Cold trap of a vacuum concentrator: refrigerant has to chill a steel well from outside.

Datum: cabinet deck, on the well's axis.

- Well: stainless, 1 mm wall, 191 mm outside diameter, open at the top with a wide flange, so anything round it goes on from below.
- Liquid inside stands from 201 to 35 mm below the deck.
- Foam insulation outside begins at 208 mm diameter. It is one wrapped sheet with a single upright seam.
- Refrigerant pipes end in sockets of 8.1 mm bore that start 137 mm from the axis, one above the other, 180 and 47.6 mm below the deck. Liquid enters at the lower one.
- Heat to remove: about 80 W at -50 °C.
- The joints must stay tight to refrigerant.
- One per machine, 300 a year.

Heat has to cross from well to refrigerant with little loss, so the tube must touch the well and be soldered to it. Copper, 8 mm with a 1 mm wall, conducts well, bends cold, and takes both solder and brazing.

The coil's inside is 191.1 mm across: it slides up over the well and leaves a thin gap for solder. Outside it measures 207.1 mm, just within the insulation. Nearly five turns at a pitch of 27 mm cover most of the wetted height. Between turns, heat runs through thin stainless, which costs about 1015 × 0.0135² / (2 × 15 × 0.001) = 6 K at 80 W. Twice the pitch would cost four times that.

Both tails leave in the same upright plane, so they share the insulation's one seam, and each reaches 10 mm into its socket. Their bends have a radius of 20 mm, 2.5 times the tube, with 16 mm of straight tube before them to grip.

The model, in CadQuery:

```python
"""Evaporator coil."""

from math import atan, cos, degrees, radians, sin, sqrt
import cadquery as cq

WELL_R = 95
COIL_D, COIL_WALL, COIL_PITCH, COIL_TURNS, COIL_BEND, COIL_GRIP, COIL_Z, COIL_END = 8, 1, 27, 5, 20, 16, -180, 147
COIL_R = WELL_R + 0.55 + COIL_D / 2
COIL_KNEE = sqrt((COIL_R + COIL_BEND) ** 2 + COIL_GRIP ** 2 - COIL_BEND ** 2)
COIL_GAP = degrees(atan(COIL_GRIP / (COIL_R + COIL_BEND)) + atan(COIL_BEND / COIL_KNEE))
COIL_TOP = COIL_Z + COIL_PITCH * (COIL_TURNS - COIL_GAP / 180)
FRONT = cq.Vector(-1, 0, 0)

helix = (
    cq.Wire.makeHelix(COIL_PITCH, COIL_TOP - COIL_Z, COIL_R, center=cq.Vector(0, 0, COIL_Z))
    .rotate(cq.Vector(0, 0, 0), cq.Vector(0, 0, 1), COIL_GAP)
    .Edges()[0]
)
low, high = helix.startPoint(), helix.endPoint()
low_grip = low + cq.Vector(sin(radians(COIL_GAP)), -cos(radians(COIL_GAP)), 0) * COIL_GRIP
high_dir = cq.Vector(sin(radians(COIL_GAP)), cos(radians(COIL_GAP)), 0)
high_grip = high + high_dir * COIL_GRIP
low_knee = cq.Vector(COIL_KNEE, 0, COIL_Z)
high_knee = cq.Vector(COIL_KNEE, 0, COIL_TOP)

path = cq.Wire.assembleEdges([
    cq.Edge.makeLine(cq.Vector(COIL_END, 0, COIL_Z), low_knee),
    cq.Edge.makeTangentArc(low_knee, FRONT, low_grip),
    cq.Edge.makeLine(low_grip, low),
    helix,
    cq.Edge.makeLine(high, high_grip),
    cq.Edge.makeTangentArc(high_grip, high_dir, high_knee),
    cq.Edge.makeLine(high_knee, cq.Vector(COIL_END, 0, COIL_TOP)),
])

result = (
    cq.Workplane("ZY", origin=(COIL_END, 0, COIL_Z))
    .circle(COIL_D / 2)
    .circle(COIL_D / 2 - COIL_WALL)
    .sweep(cq.Workplane(obj=path), transition="transformed")
)
```
